A long thin drive shaft in a robot's forearm needs a bearing near its middle, or it will whirl. Design the short piece that carries that bearing and joins the two halves of the shaft.

The halves are drawn steel tube, 16 outside and 10 bore, and will be cut to suit your piece. The bearing is 17 × 26 × 5; the land of its inner ring is 19.9 across. It is pushed on from the front, over the front tube, and its outer ring slides in the 26 bore of a hollow shaft around ours. The shaft turns at up to 1,700 rpm both ways and carries 20 N·m. After joining, the shaft is straightened, and its ends are ground true to your bearing seat. 150 a year.

The piece becomes part of a welded shaft, so I turn it from S355, which welds well to the drawn tube. It is solid and 98 mm long.

Each end has a 9.9 spigot, 25 long, that lines up a tube before welding. The body matches the tube at 16, so the bearing slides over the front tube and the dressed seam without touching. It then grips a 17.01 seat, 6 long for the 5 mm ring, and stops against a collar. The collar is 19.5 across, just under the inner ring's land, so it cannot rub the rest of the bearing. A sharp front edge on the seat could score the bearing's bore as it goes on, so the seat has a lead-in there, 1 long at 15 degrees. It starts at 16.47, which the 17 bore passes freely.

There are 18 mm of plain shaft between each seam and the collar or lead-in, which keeps the weld's heat away from them. Shear from 20 N·m is about 25 MPa in the solid 16 mm part and 29 MPa in the tube.

The part in OpenSCAD (millimetres):

```openscad
// T shaft middle. z runs along the shaft toward its front, and the piece lies from z = 1251 to 1349.

$fn = 96;

EDGE_BREAK = 0.5;

start = 1251;
end = 1349;
end_d = 9.9;
body_d = 16;
collar_d = 19.5;
seat_d = 17.01;
lead_in_d = 16.47;

// Radius and z round the half section, with the square outer corners broken, save beside steps of 1.4 or less.
module half_section() {
    polygon([
        [0, start],
        [end_d / 2 - EDGE_BREAK, start],
        [end_d / 2, start + EDGE_BREAK],
        [end_d / 2, 1276],
        [body_d / 2 - EDGE_BREAK, 1276],
        [body_d / 2, 1276 + EDGE_BREAK],
        [body_d / 2, 1294],
        [collar_d / 2 - EDGE_BREAK, 1294],
        [collar_d / 2, 1294 + EDGE_BREAK],
        [collar_d / 2, 1299],
        [seat_d / 2, 1299],
        [seat_d / 2, 1305],
        [lead_in_d / 2, 1306],  // the bearing's lead-in is 15 degrees
        [body_d / 2, 1306],
        [body_d / 2, 1324 - EDGE_BREAK],
        [body_d / 2 - EDGE_BREAK, 1324],
        [end_d / 2, 1324],
        [end_d / 2, end - EDGE_BREAK],
        [end_d / 2 - EDGE_BREAK, end],
        [0, end]
    ]);
}

rotate_extrude() half_section();
```
